This band closes a pool robot's shell at its most visible place, and frames lamps and sensors. Axes: x left, y rear, z up, mm. Its outside runs from z 182 (front y −198.5, half-width 148, front/side/corner radii 850/1,400/46) to z 208.5 (−177.6, 139.6, 590/1,300/64), and ends at y −89 below, −80 above. The shell's sill lies at z 182, and the underside of its roof at z 208.5. Shell bosses with 2.3 mm holes end at z 202.1, at (±109.3, −144.5) and (±121, −95). Let into it are a sensor panel centred on (0, −183.2, 197), facing 40° upward, 138 wide 13.5 below centre and 160 wide 26 above, an outline that a light bar takes over from z 205.2 up; on both sides, from z 202.3 up, an inlay from y −113.5 rearward and seven 5.6 mm inlays at (134.6, −118.5), (132.3, −128.6), (128.8, −138.4), (124, −147.1), (117.5, −155.8), (109.4, −162.1), (100.1, −167.7); and, left only, a 17 mm sensor at (141, −103, 191.5), tilted 18° up. It meets sun, chlorine and knocks; 30,000 yearly.

The most visible face should shine, and it gets knocked. That calls for a tough plastic that copies a polished mould, so the visor is injection moulded in PC, in a UV-stabilised grade, as plain PC turns brittle in the sun. Its wall follows the leaning skin: 2.4 mm at half height on the sides, 2.1 in the front corners, which lean most, and 1.8 at their top edge, which PC still fills. PC is sensitive to notches, and a knock could start a crack at a sharp tab root or notch corner. So the tabs' roots have a radius of 0.5 mm, and the lower front corners of the long notches 0.6. A sharp inlay would foul that corner by 0.1 mm, so the inlays' designer is asked to round the long ones there by 0.5 mm.

All inlay and panel openings are notches that run out at the top edge. The mould fills them from above, so they need no slides. The inlays are then let in with 0.1 mm of clearance, which grows to 0.5 at the top of the long inlay's front end. The panel needs more: 0.1% of scatter in shrinkage over 150 mm is 0.15 mm in each of the two mouldings, or 0.3 in all. With 0.05 a side, or 0.1 across, it could wedge, so its notch leaves 0.15 a side, or 0.3 across.

The shell's window is 26.5 mm high, and a visor of just that height could jam in it. Its top and bottom edges are each cut back by 0.1 mm, which makes it 26.3 mm high. The light bar and the inlays go into the window with it, so their designers are asked to end them at z 208.4 too.

No screw may show. Four tabs, 2.4 mm thick round their screws, reach inward under the shell's bosses, with 3.3 mm holes for screws from below. Their necks are 2.2 mm thick and have rounded edges, so that the radius runs all round each root. A tab would normally be an undercut behind the leaning wall. Each one lies just under an inlay's notch, so the mould reaches its top through that notch.

Only the side sensor needs a slide. Its 14 mm hole runs straight along x, with a flared seat for the tilted 17 mm face.

The model, in FreeCAD:

```python
"""Visor."""

import math
import FreeCAD as App
import Part
from FreeCAD import Vector

WALL = 2.4
SMALL = 2.9  # thread-forming screws
CLEAR = {SMALL: 3.3}
INSIDE_R = 0.5  # at the tabs' roots, and in the long notches with their clearance added; a knock could start a crack there
WINDOW_PLAY = 0.1  # over and under the visor, in the shell's window
SILL_Z = 182
ROOF_Z = 208.5
VISOR = ((SILL_Z, -198.5, 100, 148, 4, 850, 1400, 700, 46, 20), (ROOF_Z, -177.6, 100, 139.6, 0, 590, 1300, 700, 64, 20))
VISOR_END, STRIP_START, STRIP_END, STRIP_Z = -80, -113.5, -39, 202.3
DASHES = ((134.6, -118.5, 10), (132.3, -128.6, 21), (128.8, -138.4, 32), (124, -147.1, 43), (117.5, -155.8, 54), (109.4, -162.1, 65), (100.1, -167.7, 76))  # x, y, heading
DASH, DASH_R = 5.6, 1.2
BAR_HALF = 76.5
WINDOW_Y = -183.2
WINDOW_Z = 197
VISOR_SLOPE = 40
SIDE_WINDOW_Y, SIDE_WINDOW_Z, SIDE_WINDOW_X, SIDE_WINDOW_D, SIDE_SLOPE = -103, 191.5, 141, 17, 18
VISOR_SCREWS = ((109.3, -144.5, 54), (121, -95, 0))  # with the heading of the tab
VISOR_TAB_Z = STRIP_Z - 0.2


def both(places):
    """Places on the left side, with their twins on the right."""
    return [(side * x, *rest) for x, *rest in places for side in (1, -1)]


def pin(x, y, start, end, d):
    return Part.makeCylinder(d / 2, end - start, Vector(x, y, start))


def outline(points, r=0, rounded=()):
    """A closed outline, with corners r at the points whose numbers are given."""
    path, edges = [], []
    for k, p in enumerate(points):
        if k not in rounded:
            path.append([p])
            continue
        a, b = (points[k - 1] - p).normalize(), (points[(k + 1) % len(points)] - p).normalize()
        half = a.getAngle(b) / 2
        reach = r / math.tan(half)
        path.append([p + a * reach, p + (a + b).normalize() * (r / math.sin(half) - r), p + b * reach])
    for k, corner in enumerate(path):
        if len(corner) == 3:
            edges.append(Part.Arc(*corner).toShape())
        edges.append(Part.LineSegment(corner[-1], path[(k + 1) % len(path)][0]).toShape())
    return Part.Wire(edges)


def prism(points, along, r=0, rounded=()):
    return Part.Face(outline(points, r, rounded)).extrude(along)


def across(points, x0, x1):
    """A prism along x from its side view, as (y, z)."""
    return prism([Vector(x0, y, z) for y, z in points], Vector(x1 - x0, 0, 0))


def plan(z, front, rear, half, widest, bow_front, bow_side, bow_rear, r_front, r_rear):
    """A plan of eight tangent arcs: bowed front, sides and rear, and round corners."""
    side, path = Vector(half - bow_side, widest, 0), []
    for end, bow, r, way in ((front, bow_front, r_front, 1), (rear, bow_rear, r_rear, -1)):
        centre = Vector(0, end + way * bow, 0)
        span, a, b = centre - side, bow_side - r, bow - r
        length = span.Length
        along = (a * a - b * b + length**2) / (2 * length)
        off = way * math.sqrt(a * a - along * along)
        corner = side + span * (along / length) + Vector(span.y, -span.x, 0) * (off / length)
        u, v = (corner - centre).normalize(), (corner - side).normalize()
        path += [corner + w * r for w in (u, (u + v).normalize(), v)][::way]
    path[3:3] = [side + ((path[2] + path[3]) * 0.5 - side).normalize() * bow_side]
    ring = [Vector(p.x, p.y, z) for p in path] + [Vector(0, rear, z)] + [Vector(-p.x, p.y, z) for p in path[::-1]] + [Vector(0, front, z)]
    return Part.Wire([Part.Arc(ring[k], ring[k + 1], ring[(k + 2) % 16]).toShape() for k in range(0, 16, 2)])


def inset(row, by, z=None, front=1.0, rear=1.0, side=1.0):
    """A plan drawn in all round, and at another height if z is given."""
    return (row[0] if z is None else z, row[1] + by * front, row[2] - by * rear, row[3] - by * side, row[4], *(r - by for r in row[5:]))


def walled(rows, wall):
    """The plans that lie a wall's thickness inside the given ones, square to the surface at front, rear and sides; leaning corners come out thinner."""
    near = [(rows[max(k - 1, 0)], rows[min(k + 1, len(rows) - 1)]) for k in range(len(rows))]
    return [inset(row, wall, None, *(math.hypot(1, (b[i] - a[i]) / (b[0] - a[0])) for i in (1, 2, 3))) for row, (a, b) in zip(rows, near)]


def skin(rows, wall=0.0, below=0.0, above=0.0):
    """The body through plans, or the room inside its wall, which may run on past the first and the last."""
    rows = walled(rows, wall)
    rows[0], rows[-1] = inset(rows[0], 0, rows[0][0] - below), inset(rows[-1], 0, rows[-1][0] + above)
    return Part.makeLoft([plan(*row) for row in rows], True, True)


def twins(shape):
    return [shape, shape.mirror(Vector(0, 0, 0), Vector(1, 0, 0))]


def placed(shape, x, y, heading):
    return shape.transformed(App.Placement(Vector(x, y, 0), App.Rotation(Vector(0, 0, 1), -heading)).toMatrix())


FACE = App.Placement(Vector(0, WINDOW_Y, WINDOW_Z), App.Rotation(Vector(1, 0, 0), 90 - VISOR_SLOPE))
SIDE_WINDOW = App.Placement(Vector(SIDE_WINDOW_X, SIDE_WINDOW_Y, SIDE_WINDOW_Z), App.Rotation(Vector(0, 1, 0), 90 - SIDE_SLOPE))


def panel_outline(out, back=-9):
    corners = [(BAR_HALF + 3.4 + out, 26), (BAR_HALF - 7.5 + out, -13.5 - out)]
    points = [Vector(x, y, back) for x, y in corners] + [Vector(-x, y, back) for x, y in corners[::-1]]
    return prism(points, Vector(0, 0, 10 - back), 11 + out, (1, 2)).transformed(FACE.toMatrix())


def strip_keys(out):
    """The long light and the seven dashes of each corner, as notches."""
    half, low = DASH / 2 + out, STRIP_Z + 0.1 - out
    points = [Vector(-7, way * (half + more), z) for way, more, z in ((-1, 0, low), (1, 0, low), (1, 0.12, ROOF_Z + 1), (-1, 0.12, ROOF_Z + 1))]
    dash = prism(points, Vector(14, 0, 0), DASH_R + out, (0, 1))
    side = [
        Vector(128, STRIP_START - out, STRIP_Z - out),
        Vector(128, STRIP_END - 1.8, STRIP_Z - out),
        Vector(128, STRIP_END, ROOF_Z + 1),
        Vector(128, STRIP_START + (-0.4 if out else 0.2), ROOF_Z + 1),
    ]
    strip = prism(side, Vector(22, 0, 0), INSIDE_R + out, (0,))
    return [placed(dash, way * x, y, way * heading) for x, y, heading in DASHES for way in (1, -1)] + twins(strip)


def visor_notches():
    return [panel_outline(0.15), *strip_keys(0.1)]


def visor_tab(x, y, heading, root=VISOR_TAB_Z - WALL, top=VISOR_TAB_Z):
    """A shelf from the visor's wall to under a boss of the shell. It lies below a notch, through which the mould reaches it."""
    low, high = root + 0.1, top - 0.1  # the neck is a little thinner than the eye, and has round edges
    points = [Vector(0, -2, low), Vector(0, 2, low), Vector(0, 2, high), Vector(0, -2, high)]
    neck = prism(points, Vector(24, 0, 0), INSIDE_R, range(4))
    return placed(neck.fuse(pin(0, 0, root, top, 9)), x, y, heading)


def behind_visor():
    return across([(200, 170), (VISOR_END - 9.3, 170), (VISOR_END - 9.3, SILL_Z), (VISOR_END - 4.8, SILL_Z + 3.1), (VISOR_END - 0.3, STRIP_Z - 0.1), (VISOR_END, 215), (200, 215)], -200, 200)


def side_window_hole():
    return Part.makeCylinder(7, 14, SIDE_WINDOW.multVec(Vector(0, 0, -2)) + Vector(-6, 0, 0), Vector(1, 0, 0))


def side_window_seat():
    r, depth = (SIDE_WINDOW_D + 0.2) / 2, 3.6
    seat = Part.makeCone(r, r + depth * math.tan(math.radians(22)), depth, Vector(0, 0, -0.6))
    return seat.transformed(SIDE_WINDOW.toMatrix())


def middle(edge):
    return edge.valueAt(sum(edge.ParameterRange) / 2)


room = skin(VISOR, WALL, 0.5, 0.5)
visor = skin(VISOR).cut(room)
visor = visor.multiFuse([twin for tab in VISOR_SCREWS for twin in twins(visor_tab(*tab).common(skin(VISOR, 1)))])
# the tabs' roots are the edges at their height that lie on the wall's inner face
roots = [
    edge
    for edge in visor.Edges
    if VISOR_TAB_Z - WALL < middle(edge).z < VISOR_TAB_Z and Part.Vertex(middle(edge)).distToShape(room.Shells[0])[0] < 0.01
]
visor = visor.makeFillet(INSIDE_R, roots)
visor = visor.cut(behind_visor())
visor = visor.common(Part.makeBox(400, 400, ROOF_Z - SILL_Z - 2 * WINDOW_PLAY, Vector(-200, -250, SILL_Z + WINDOW_PLAY)))
visor = visor.cut(visor_notches())
visor = visor.cut([side_window_hole(), side_window_seat()])
visor = visor.cut([pin(x, y, VISOR_TAB_Z - 4, VISOR_TAB_Z + 1, CLEAR[SMALL]) for x, y, _ in both(VISOR_SCREWS)])

result = visor
Part.show(result)
```
